The hinge line of a tug's battery door is the datum; it lies 18 mm behind the body's outer face. The part fills an opening 276 mm wide whose top edge is 328 mm above the hinges, with 43 mm corner radii. It drops open by 90 degrees and then serves as a shelf for a 21 kg pack, whose middle comes up to 225 mm from the hinges. Two fixed steel stops hold it open, one at each cheek; their undersides lie 4 mm below the hinge line, from 14 to 26 mm behind it. It turns on two 8 mm pins in lugs whose outer faces are 257 mm apart. A 1 mm washer and a 4 mm hinge plate, which reaches 80 mm above the pin, lie between each lug and the part. A flush latch of 104 × 48 mm sits 251 mm up. A safety scanner looks underneath, so nothing may hang more than 87 mm below the hinges. The plant needs 200 yearly, for indoor use.

As a door this could be a bare panel; as a shelf it needs depth. I fold a 1.5 mm DC01 sheet so that both long edges become cheeks 30 mm deep, which also take the hinge pins. A pressed panel would need a tool that 200 a year don't pay for.

Just beyond the hinge plates the pack bends the door with 206 × (225 - 80) = 30 N m. The two cheeks have 2 × 1.5 × 30² / 6 = 450 mm³, so they see 66 MPa even without help from the skin. Nearer the pins the welded hinge plates share the load.

The skin is 270 mm wide with 40 mm upper corners, which leaves an even 3 mm gap. It tapers below the hinges and ends 79 mm under them, clear of the scanner's view. Each cheek runs on 22.5 mm below its pin as a heel that can bear on a stop when the door is open. The latch gets a window of 105 × 49 mm.

The part in CadQuery (millimetres):

```python
"""Battery door, drawn shut: x runs across from its middle, y up from the floor, z inward from its outer face.
The hinge line, the brief's datum, lies at y = 197.5, z = 18."""

import math

import cadquery as cq

SKIN, SKIN_R = 1.5, 1.5
DOOR_W = 270
DOOR_TOP = 523
DOOR_KNEE = 172
DOOR_FOOT = 118
DOOR_R = 40
DOOR_IN, DOOR_PULL_Z = 18, 449  # hinge line behind the skin
DECK_Z = 182
DOOR_HINGE_Z = DECK_Z + DOOR_IN - SKIN - 1
DOOR_HEEL = 4
HINGE_R = 12
HEEL_L = 22.5

half, root, low, high = DOOR_W / 2, DOOR_W / 2 - SKIN - SKIN_R, DOOR_HINGE_Z - HEEL_L, 470

# skin, with reliefs at the ends of the bends
edge = [(half, low - 2), (root - 2, low - 2), (root - 2, low), (root, low), (root, high), (root - 2, high), (root - 2, high + 2), (half, high + 2)]
side = [(half - 47, DOOR_FOOT), (half, DOOR_KNEE), *edge, (half, DOOR_TOP)]
window = (
    cq.Workplane("XY", origin=(0, DOOR_PULL_Z, 0))
    .box(105, 49, SKIN, centered=(True, True, False))
    .edges("|Z").fillet(4)
)
skin = (
    cq.Workplane("XY")
    .polyline(side + [(-x, y) for x, y in reversed(side)]).close()
    .extrude(SKIN)
    .edges("|Z").edges("<Y").fillet(10)
    .edges("|Z").edges(">Y").fillet(DOOR_R)
    .cut(window)
)

# bend between the skin and a cheek
bend_z = SKIN + SKIN_R
outer, inner = bend_z * math.sqrt(0.5), SKIN_R * math.sqrt(0.5)
bend = (
    cq.Workplane("XZ", origin=(0, high, 0))
    .moveTo(root, 0)
    .threePointArc((root + outer, bend_z - outer), (half, bend_z))
    .lineTo(half - SKIN, bend_z)
    .threePointArc((root + inner, bend_z - inner), (root, SKIN))
    .close()
    .extrude(high - low)
)

# cheek, with the heel and knuckle round the hinge pin
heel_z, back_z = DOOR_IN - DOOR_HEEL, DOOR_IN + HINGE_R
knuckle_y = DOOR_HINGE_Z - HINGE_R
cheek = (
    cq.Workplane("YZ", origin=(half - SKIN, 0, 0))
    .polyline([(low, bend_z), (low, heel_z), (knuckle_y, heel_z), (knuckle_y, back_z), (high, back_z), (high, bend_z)]).close()
    .moveTo(DOOR_HINGE_Z, DOOR_IN).circle(8.4 / 2)
    .extrude(SKIN)
)
for y, z, radius in [(knuckle_y, heel_z, 1.5), (knuckle_y, back_z, HINGE_R - 1), (high, back_z, 8)]:
    corner = cq.selectors.NearestToPointSelector((half - SKIN / 2, y, z))
    cheek = cheek.edges("|X").edges(corner).fillet(radius)

leg = bend.union(cheek)
result = skin.union(leg).union(leg.mirror("YZ"))
```
